Inside the lifting door of a bench robot, this part carries the window pane and gives the hand its grip; 300 a year are needed. From the door's centre line, lower edge and front surface (a 2,400 mm radius about a horizontal axis 140 mm below that edge), the door shell offers a recess 700 mm wide and 364 mm high at its arched middle, 23 mm less at the sides, with 45 mm corners and a 21 mm ledge 11 mm deep, while the pane, 667 mm wide and 347 mm high under the same arch, and a surrounding trim both seat 7 mm deep. Fingers come up from a fascia recess 310 mm wide that ends 62 mm behind the front and lift with up to 25 N, two 10 mm rubber bumpers at ±161 mm, 29 mm back, land on the fascia 2 mm below, and the inside meets 70% alcohol and 254 nm UV.

The frame must join a curved shell to a curved pane and also form a handle. At 300 a year a steel injection tool of this size would not pay, so it is polyurethane cast in a silicone mould and painted.

Its main plate is 4 mm thick, which fills the depth from the shell's ledge at 11 mm to the pane's seat at 7 mm. The outline leaves 1.1 mm a side in the shell, because both are large castings that are bonded together. The window is 616 x 282 mm with 18 mm corners, and leaves the pane a bonding lap of at least 10 mm.

Behind the lower bar is a finger pocket, 310 mm wide, 17 mm high and about 50 mm deep, open only below. Its 4 mm roof and back keep fingers out of the chamber. The pocket's end walls are 12 mm wide, so that each carries a 10 mm bumper on its underside.

CAD program (build123d, mm):

```python
"""Door frame. The door's centre line is x = 0, its lower edge z = 183, and its front surface at that edge y = -339; y runs rearward and z up."""

from build123d import *

CUT, COMMON = Mode.SUBTRACT, Mode.INTERSECT
RIGHT = (1, 0, 0)
REAR = (0, 1, 0)
UP = (0, 0, 1)
HALF = 357
SKIN = 4
CORNER = 52
NOSE_Y, NOSE_Z, NOSE_R = -343, 43, 2400  # the front is a cylinder about x
LOW_SEAM = 182
SEAM = 2
FACE = (-352, 13, 20, 554, 24)  # the front's outline: y (not used here), belly, its rise, roof, its drop
RIM = 7
CAST_GAP = 1.1  # a side, where one casting is bonded into another
FRAME_DEPTH = 7
FLANGE_DEPTH = 11
WINDOW_HALF, WINDOW_Z = 308, (222, 504)
RECESS_HALF = 155
RECESS_Y = -277
GRIP_Z = 200


def rect(u0, u1, v0, v1, r=0):
    with BuildSketch() as s, Locations(((u0 + u1) / 2, (v0 + v1) / 2)):
        RectangleRounded(abs(u1 - u0), abs(v1 - v0), r) if r else Rectangle(abs(u1 - u0), abs(v1 - v0))
    return s.sketch


def discs(d, at=((0, 0),)):
    with BuildSketch() as s, Locations(*at):
        Circle(d / 2)
    return s.sketch


def prism(sketch, axis, start, end, mode=Mode.ADD):
    """Extrudes a sketch, drawn in (y, z), (x, z) or (x, y), along X, Y or Z."""
    plane, way = {"X": (Plane.YZ, RIGHT), "Y": (Plane.XZ, REAR), "Z": (Plane.XY, UP)}[axis]
    return extrude(Pos(Vector(way) * min(start, end)) * (plane * sketch), abs(end - start), dir=way, mode=mode)


def profile(row, inset=0):
    """The housing's section: crowned roof and belly, upright sides, round corners."""
    _, belly, rise, roof, drop = row
    x, low, high = HALF - inset, belly + inset, roof - inset
    rise, drop = rise * (x / HALF) ** 2, drop * (x / HALF) ** 2
    with BuildSketch() as s:
        with BuildLine():
            ThreePointArc((-x, low + rise), (0, low), (x, low + rise))
            Line((x, low + rise), (x, high - drop))
            ThreePointArc((x, high - drop), (0, high), (-x, high - drop))
            Line((-x, high - drop), (-x, low + rise))
        make_face()
        fillet(s.vertices(), CORNER - inset)
    return s.sketch


def behind(depth, mode=COMMON):
    """Keeps, or cuts, what lies deeper than this behind the curved front."""
    prism(discs(2 * (NOSE_R - depth), [(NOSE_Y + NOSE_R, NOSE_Z)]), "X", -400, 400, mode)


def front_plate(inset, start, end):
    with BuildPart() as p:
        prism(profile(FACE, inset), "Y", -360, -250)
        behind(start)
        behind(end, CUT)
    return p.part


def storey(low, high):
    return rect(-400, 400, low + SEAM / 2, high - SEAM / 2)


with BuildPart() as p:
    prism(rect(-RECESS_HALF - 12, RECESS_HALF + 12, -360, RECESS_Y + SKIN), "Z", LOW_SEAM, GRIP_Z + SKIN)
    prism(rect(-RECESS_HALF, RECESS_HALF, -360, RECESS_Y), "Z", LOW_SEAM, GRIP_Z, CUT)  # finger pocket
    behind(FRAME_DEPTH + 1)
    add(front_plate(RIM + CAST_GAP, FRAME_DEPTH, FLANGE_DEPTH))
    prism(rect(-WINDOW_HALF, WINDOW_HALF, *WINDOW_Z, 18), "Y", -360, -250, CUT)
    prism(storey(LOW_SEAM, 600), "X", -400, 400, COMMON)

result = p.part
```
